- Front bumper of a 1:18 toy race truck. It should look like bent tube with lamps, in blue, and slide the nose over stones.
- Positions: x from the middle, y forward from the chassis nose, z from the ground.
- Chassis nose: an upright face 23.6 wide, z 23.3 to 41.5, with pilots for 2.6 mm screws at (±7.5, 27.3).
- Bonnet: its front stands at y 16.5, its lower edge at z 56.
- Front tyres at full lock reach y 8.4, outside x 49.
- A wall pushes back with 180 N at z 54.5.
- Beside the nose there is room back to y -18 as far out as x 27; beyond that the shock absorbers reach y -9. Forward, there is room up to y 60.
- Summer heat and cold garages. 100,000 a year.

A wall hits well above the screws, so the push tries to tip the bumper over the top of the nose. A middle stay therefore lies against the nose from z 25.7 right up to 41.5. Tipping about that edge, the two screws are pulled with 180 x 13 / 14.2 = 165 N together. A lower edge would raise that quickly. The lamps stand 0.6 mm ahead of the bars, so a flat wall meets them first, at z 61.5, and the pull is then up to 180 x 20 / 14.2 = 254 N, or 127 N a screw. With 4 mm of full thread in the ABS nose, at 20 N/mm2 in shear, each holds about 3.14 x 2.3 x 4 x 20 = 578 N.

Stays under the outer lamps miss the narrow nose, so a 1.6 mm shelf at z 36.5 joins all three and leads their load inward.

It is moulded in polypropylene, coloured blue, which bends in a crash where a harder plastic cracks. It must be an impact copolymer: the plain homopolymer turns brittle near 0 °C, as in a cold garage. The whole piece draws forward. Bars 3 to 3.6 mm thick stand at y 25 and sweep back to y 18 at the ends, 122 mm wide overall, clear of the turning tyres. A 2.1 mm skid plate slopes from z 52.5 down to 23.5, just ahead of the nose. The three lamps are cored from behind.

CAD program (CadQuery, mm):

```python
"""Bumper. Here y runs backward from the truck's middle: the chassis nose lies at y = -125, and y = -150 is the brief's y 25."""

import math
import cadquery as cq

SIDES = (1, -1)
DRIVE_Z = 37.5  # the top of the chassis nose lies 2 * EAR above this height
DRAFT = 1
WALL = 1.8
CLEAR = 2.9
BUMPER_Y, BUMPER_SWEEP = -150, (35, 0.3)  # it is swept back outboard of that x, at that slope
BUMPER_TUBE = 3.6
LOW_BAR, HOOP_TOP, WING_BAR = (59, 54.5), (23, 68.5), (49, 64.5)  # x of the corner, z
PODS, POD_D, POD_Z, POD_Y = (-16, 0, 16), 10, 61.5, (-152.5, -144)
POD_LENS = (7.6, 0.4)  # sunk inside its rim
SKID_TOP, SKID_FOOT = (21.5, 52.5), (19.5, -128, 23.5)  # x, z and x, y, z
SKID_WALL = 2.6  # along y
BUMPER_SCREW = (7.5, 27.3)
STAY, MIDDLE_STAY, STAY_Z, STAY_KNEE = 1.6, 2.3, 36.5, (-143, 54)  # a stay under each pod, and their shelf, lead a knock into the tub's nose
NOSE_Y = 125
EAR = 2


def both_sides(half):
    return [*half, *((-u, v) for u, v in reversed(half) if u)]


def prism(axis, corners, start, end):
    """A list of corners drawn along the x or y axis; their coordinates are the other two, in the order x, y, z."""
    if axis == "x":
        return cq.Workplane("YZ", origin=(start, 0, 0)).polyline(corners).close().extrude(end - start)
    return cq.Workplane("XZ", origin=(0, start, 0)).polyline(corners).close().extrude(start - end)


def block(x0, x1, z0, z1, start, end, draft):
    """An oblong drawn along y; it narrows toward the end by the draft."""
    return (
        cq.Workplane("ZX", origin=((x0 + x1) / 2, start, (z0 + z1) / 2))
        .rect(z1 - z0, abs(x1 - x0))
        .extrude(end - start, taper=draft)
    )


def rod(start, end, d, draft=0):
    """A round rod, d across at its start."""
    at = cq.Vector(*start)
    run = cq.Vector(*end) - at
    if draft:
        return cq.Solid.makeCone(d / 2, d / 2 - run.Length * math.tan(math.radians(draft)), run.Length, at, run)
    return cq.Solid.makeCylinder(d / 2, run.Length, at, run)


def ball(at, d):
    return cq.Solid.makeSphere(d / 2, cq.Vector(*at), cq.Vector(2, 3, 6), -90, 90, 360)


def tube(path, d):
    """A bar of the bumper through its corners, with a knuckle at each inner one."""
    return cq.Workplane().newObject(
        [*(rod(a, b, d) for a, b in zip(path, path[1:])), *(ball(p, d + 0.2) for p in path[1:-1])]
    )


def bumper_y(x, z):
    """The face in which the bumper's bars lie: swept back at the ends, and sloping under the low bar."""
    return BUMPER_Y + BUMPER_SWEEP[1] * max(abs(x) - BUMPER_SWEEP[0], 0) + (SKID_FOOT[1] - BUMPER_Y) * max(SKID_TOP[1] - z, 0) / (SKID_TOP[1] - SKID_FOOT[2])


def bar(*corners):
    return [(x, bumper_y(x, z), z) for x, z in corners]


knee, (x_low, z_low), (x_top, z_top), (x_wing, z_wing) = BUMPER_SWEEP[0], LOW_BAR, HOOP_TOP, WING_BAR
foot_x, foot_y, foot_z = SKID_FOOT
slope = [(BUMPER_Y, z_low), (BUMPER_Y, SKID_TOP[1]), (foot_y, foot_z)]
skid = prism("x", [*((y - SKID_WALL / 2, z) for y, z in slope), *((y + SKID_WALL / 2, z) for y, z in slope[::-1])], -30, 30)
behind = prism("x", [*slope, (foot_y, 15), (-100, 15), (-100, z_low)], -30, 30)
nose, pod_foot = -NOSE_Y - 0.1, POD_Z - POD_D / 2 + 0.6


def stay(x, thick, low, high):
    side = [(BUMPER_Y, pod_foot + 0.2), (POD_Y[1] - 0.4, pod_foot), STAY_KNEE, (nose, high), (nose, low + 0.2),
            (bumper_y(x, low), low), (BUMPER_Y, SKID_TOP[1])]
    return prism("x", side, x - 2, x + 2).intersect(
        block(x - thick / 2 - 0.15, x + thick / 2 + 0.15, 20, 60, BUMPER_Y, nose, 0.5)
    )


bumper = tube(bar(*both_sides([(x_low, z_low), (knee, z_low)])), BUMPER_TUBE)
bumper = cq.Workplane().union(bumper)
for p in bar((x_low, z_low), (-x_low, z_low)):
    bumper = bumper.union(ball(p, BUMPER_TUBE + 0.2))
bumper = bumper.union(tube(bar(*both_sides([(knee - 1, z_low), (x_top, z_top)])), BUMPER_TUBE - 0.3))
bumper = bumper.union(skid.intersect(prism("y", both_sides([(foot_x, foot_z), (SKID_TOP[0], z_low)]), -160, -120)))

for s in SIDES:
    wing = bar((s * (x_top + 3), z_wing), (s * knee, z_wing), (s * x_wing, z_wing), (s * (x_low - 4), z_low))
    leg = bar((s * (knee - 2), z_low), (s * (knee - 2.5), SKID_TOP[1]), (s * (foot_x - 0.4), foot_z + 2))
    cheek = block(s * (foot_x - 2.2), s * (foot_x - 0.2), foot_z + 0.3, foot_z + 8, -140, -117, DRAFT)
    boss = rod((s * BUMPER_SCREW[0], -140, BUMPER_SCREW[1]), (s * BUMPER_SCREW[0], -NOSE_Y, BUMPER_SCREW[1]), 8.2, DRAFT)
    bumper = (
        bumper.union(tube(wing, BUMPER_TUBE - 0.6))
        .union(tube(leg, BUMPER_TUBE - 0.6))
        .union(cheek.intersect(behind))
        .union(behind.intersect(boss))
    )

for x in PODS:
    bumper = bumper.union(stay(x, STAY, STAY_Z, STAY_Z + 2) if x else stay(x, MIDDLE_STAY, foot_z + 2, DRIVE_Z + 2 * EAR))
shelf = block(PODS[0] - 1.2, PODS[-1] + 1.2, STAY_Z - STAY / 2 - 0.1, STAY_Z + STAY / 2 + 0.1, -140, nose, 0.5)
bumper = bumper.union(shelf.intersect(behind))

for x in PODS:
    pod = rod((x, BUMPER_Y, POD_Z), (x, POD_Y[1], POD_Z), POD_D + 1.2, 5).fuse(
        rod((x, BUMPER_Y, POD_Z), (x, POD_Y[0], POD_Z), POD_D + 1.2, 14)
    )
    bumper = (
        bumper.union(cq.Workplane(obj=pod))
        .cut(rod((x, POD_Y[1], POD_Z), (x, POD_Y[0] + WALL, POD_Z), POD_D - 3, 2))  # cored from behind
        .cut(rod((x, POD_Y[0], POD_Z), (x, POD_Y[0] + POD_LENS[1], POD_Z), POD_LENS[0], 30))
    )

for s in SIDES:
    x, z = s * BUMPER_SCREW[0], BUMPER_SCREW[1]
    window = prism("y", [(s * 7, 39.5), (s * 12, 41), (s * 14, 48.5), (s * 8.5, 46)], -155, -130).edges("|Y").fillet(1)
    bumper = (
        bumper.cut(window)
        .cut(rod((x, -NOSE_Y - EAR, z), (x, -140, z), 5.3, -DRAFT))
        .cut(rod((x, -NOSE_Y, z), (x, -135, z), CLEAR))
    )

result = bumper
```
